- Closes the open lower end of a thin brass leg tube on a desk tripod, so that no raw edge meets fingers or furniture.
- The tube is 12 mm outside and 11 mm inside, cut square. Take its end face as the datum.
- A soldered ferrule already closes the tube's upper end.
- A wooden bar slides along the tube's side in a close groove, so nothing may stand out beyond the 12 mm diameter.
- Below the datum there are 26 mm free before the foot.
- It sees only knocks, but it must not drop out.
- It is polished together with the tube and seen from close by, in dry rooms.
- Six go into each tripod, 3,000 a year.

A plain turned button with a vent through it is enough. At 3,000 a year it should come off the bar in one chucking, so I use C360 rod, which cuts cleanly and solders well.

The head is 12 mm across, flush with the tube, so the sliding wood passes it. It is 1.5 mm thick with a 1 mm round on its outer edge. That removes the sharp corner and still leaves 0.5 mm of straight side to blend into the tube when both are polished.

A spigot 3 mm long and 10.9 mm across centres the plug in the 11 mm bore. The 0.1 mm difference is the gap that solder needs to creep in and hold it.

A 1 mm vent runs right through along the axis, drilled in the same chucking. With the ferrule on and a solid plug, air that warms in the tube during soldering can leave only through this joint, where it blows holes in the solder or pushes the plug out.

The part in CadQuery (millimetres):

```python
"""Tube plug."""

import cadquery as cq

SOLDER = 0.1
TUBE_D = 12
TUBE_WALL = 0.5
PLUG_H = 1.5
PLUG_L = 3
PLUG_R = 1
VENT_D = 1  # lets warm air out during soldering

plug = (
    cq.Workplane("XY")
    .circle(TUBE_D / 2)
    .extrude(-PLUG_H)
    .faces("<Z")
    .edges()
    .fillet(PLUG_R)
)
spigot = (
    cq.Workplane("XY")
    .circle((TUBE_D - 2 * TUBE_WALL - SOLDER) / 2)
    .extrude(PLUG_L)
)

result = plug.union(spigot).faces("<Z").workplane().hole(VENT_D)
```
